- Stands on a gauge's dial and catches the pointer at rest.
- Datum: the dial's front face.
- Dial: painted aluminium, 0.5 mm thick, with a 1.1 mm hole. Behind it there is 1 mm of free space or more.
- The pointer's blade passes between 2.0 and 2.3 mm above the dial and can float 0.15 mm up or down. It touches the pin 16.2 mm from its axis.
- The window is 5.1 mm above the dial.
- The pointer rests with less than 0.001 N but strikes harder when the line is vented suddenly.
- In plain view against white; indoors.
- 100,000 pins a year, fixed for good before the dial is fitted.

The pin is seen every time the gauge is read, so I choose nickel silver, which stays bright without plating. It is soft enough to head and rivet.

It rises 3.2 mm above the dial. That is 0.75 mm past the blade at its highest, and 1.9 mm short of the window. The standing part is 1 mm in diameter.

A thin aluminium dial holds a bare pin poorly when the pointer strikes it sideways. A collar 2 mm across and 0.4 mm high therefore seats on the front. Behind, the 1 mm shank is riveted to 1.6 mm across and 0.3 mm high. The dial is clamped between the two, which keeps the pin upright.

CAD program (OpenSCAD, mm):

```openscad
// Stop pin.

$fn = 96;

RIVET_D = 1;
RIVET_SET = 1.6;
RIVET_SET_H = 0.3;
DIAL_T = 0.5;
STOP_D = 1;
STOP_H = 3.2;
STOP_COLLAR = 2;
STOP_COLLAR_H = 0.4;
// [diameter, top] of each step; the first entry sets the bottom
STOP_PIN = [
    [0, -DIAL_T - RIVET_SET_H],
    [RIVET_SET, -DIAL_T],
    [RIVET_D, 0],
    [STOP_COLLAR, STOP_COLLAR_H],
    [STOP_D, STOP_H]
];

module stepped_pin(steps) {
    last = len(steps) - 1;
    rotate_extrude()
        polygon([
            [0, steps[0][1]],
            for (i = [1 : last]) each [
                [steps[i][0] / 2, steps[i - 1][1]],
                [steps[i][0] / 2, steps[i][1]]
            ],
            [0, steps[last][1]]
        ]);
}

stepped_pin(STOP_PIN);
```
